Design the latch that stops a server slide at full travel and lets it go under a finger. It is riveted inside the inner member's channel. Lengths are from the rivet axis, heights from the channel floor.
- Channel 18.85 mm wide at its narrowest; rivet 3.5 mm, on the centre line, with a 5.6 mm head.
- At full travel it must catch the rear face of a fixed post, 24 ahead of the rivet. There is a post on each side, from 6.6 to 9.0 off centre, its top 2.45 above your floor.
- The posts stand on a plate 5.45 above the floor; everything passes under that.
- The surrounding member ends 34 ahead of the rivet, and the finger must reach the latch beyond that.
- Stop load 250 N; finger force under 15 N. It must click past the post by itself when the slide is pushed in.
- Indoors, under 500 uses. 40,000 a year.

I mould latch and spring as one piece in PA6-GF30, gated at the rear so that the fibres lie along the arm.

The arm is 2.5 mm thick and 5 high, under the 5.45 limit. It runs forward from a root 10 mm behind the rivet. The hook reaches 8.6 mm off centre and overlaps the post by 2.0. Pressing the tail needs about 4 N to clear it. The tail ends 66 mm ahead, so 32 mm stands out for the finger. A long ramp behind the hook rides over the post on the way in.

The 250 N acts 6.6 mm off the rivet and tries to turn the lever. A base 18.4 wide and 37.5 long, keyed in the channel, resists that. It is 2 mm thick and passes over the posts. Round the rivet a boss 3.8 thick fits between them.

The slit beside the arm widens toward the root, which leaves room for a 1.4 mm radius. Stress there reaches about 100 MPa at the stop, so it must be tested moist.

The model, in CadQuery:

```python
"""Release lever."""

import cadquery as cq

LENGTH = 600
T, R = 1.2, 0.6  # the slide's sheet steel and its tightest inside radius; here they round the lever's corners
MIDDLE_TRAVEL = 266
INNER_TRAVEL = LENGTH - MIDDLE_TRAVEL
GUIDE_NOSE = 1.5
POST_L = 11.5
RIVET_X = 368
RIVET_HOLE = 3.6
RIVET_HEAD = 5.6
PAD_FRONT, PAD_REAR, PAD_W, PAD_T, PAD_NOSE = 7.5, 30, 18.4, 2, 5.5
BOSS_T, BOSS_Y, BOSS_REAR, BOSS_LEAD = 3.8, 5, 15, 0.4  # takes the stop's knock from the arm to the rivet, and passes between the posts
ARM_ROOT, ARM_Y, ARM_T, ARM_H, ARM_SLIT = 10, 3.7, 2.5, 5, 1
SLIT_END, ROOT_R = 3.4, 1.4  # the slit widens behind the rivet, so that the arm's root is well rounded
HEEL_X, HEEL_L, HEEL_T = 18, 8, 1.2
HOOK_X = POST_L - GUIDE_NOSE + INNER_TRAVEL - RIVET_X
HOOK_Y, HOOK_RAKE, HOOK_LAND, HOOK_RAMP = 8.6, 0.25, 1.5, 24
TAIL_L, TAIL_BEND, TAIL_Y, TAIL_T = 66, 46, 5.2, 2
DRAFT = 0.5  # degrees, on the boss and on the arm above the pad

edge, slit, side = ARM_Y + ARM_T, ARM_Y - ARM_SLIT, PAD_W / 2
arm = (
    cq.Sketch()
    .polygon([
        (HEEL_X + HEEL_L, ARM_Y), (HEEL_X + HEEL_L, ARM_Y + HEEL_T), (HEEL_X, edge), (HOOK_X + HOOK_RAMP, edge),
        (HOOK_X + HOOK_LAND, HOOK_Y), (HOOK_X + HOOK_RAKE, HOOK_Y), (HOOK_X, edge), (-TAIL_BEND, edge), (-TAIL_L, TAIL_Y),
        (-TAIL_L, TAIL_Y - TAIL_T), (-TAIL_BEND, ARM_Y), (HEEL_X + HEEL_L, ARM_Y),
    ])
    .vertices("<X")
    .fillet(R)
    .reset()
)

# pad and arm, with the end of the slit rounded
plate = (
    cq.Workplane("XY")
    .polyline([
        (-PAD_FRONT, -side), (PAD_REAR, -side), (PAD_REAR, side), (ARM_ROOT, side), (ARM_ROOT, ARM_Y - SLIT_END),
        (RIVET_HEAD / 2, slit), (-PAD_FRONT, slit),
    ])
    .close()
    .extrude(PAD_T)
    .edges("|Z and <X").fillet(PAD_NOSE)
    .edges("|Z and >X").fillet(T)
    .union(cq.Workplane("XY").placeSketch(arm).extrude(PAD_T))
    .edges("|Z")
    .edges(cq.selectors.BoxSelector((ARM_ROOT - R, ARM_Y - SLIT_END - R, 0), (ARM_ROOT + R, ARM_Y + R, PAD_T)))
    .fillet(ROOT_R)
)

# the boss follows the plate's outline; its front end lies within the arm
boss = (
    plate.intersect(
        cq.Workplane("XY", origin=(-PAD_FRONT - R, -BOSS_Y, 0))
        .box(PAD_FRONT + R + BOSS_REAR, BOSS_Y + edge, PAD_T, centered=False)
    )
    .faces(">Z")
    .wires()
    .toPending()
    .extrude(BOSS_T - PAD_T, combine=False, taper=DRAFT)
)

upper_arm = cq.Workplane("XY", origin=(0, 0, PAD_T)).placeSketch(arm).extrude(ARM_H - PAD_T, taper=DRAFT)

lever = (
    plate.edges("|Z")
    .edges(cq.selectors.BoxSelector((ARM_ROOT - R, edge - R, 0), (ARM_ROOT + R, side + R, PAD_T)))
    .fillet(ROOT_R)
    .union(boss)
    .union(upper_arm)
    .copyWorkplane(cq.Workplane("XY", origin=(0, 0, BOSS_T)))
    .cskHole(RIVET_HOLE, RIVET_HOLE + 2 * BOSS_LEAD, 90)
)

result = lever
```
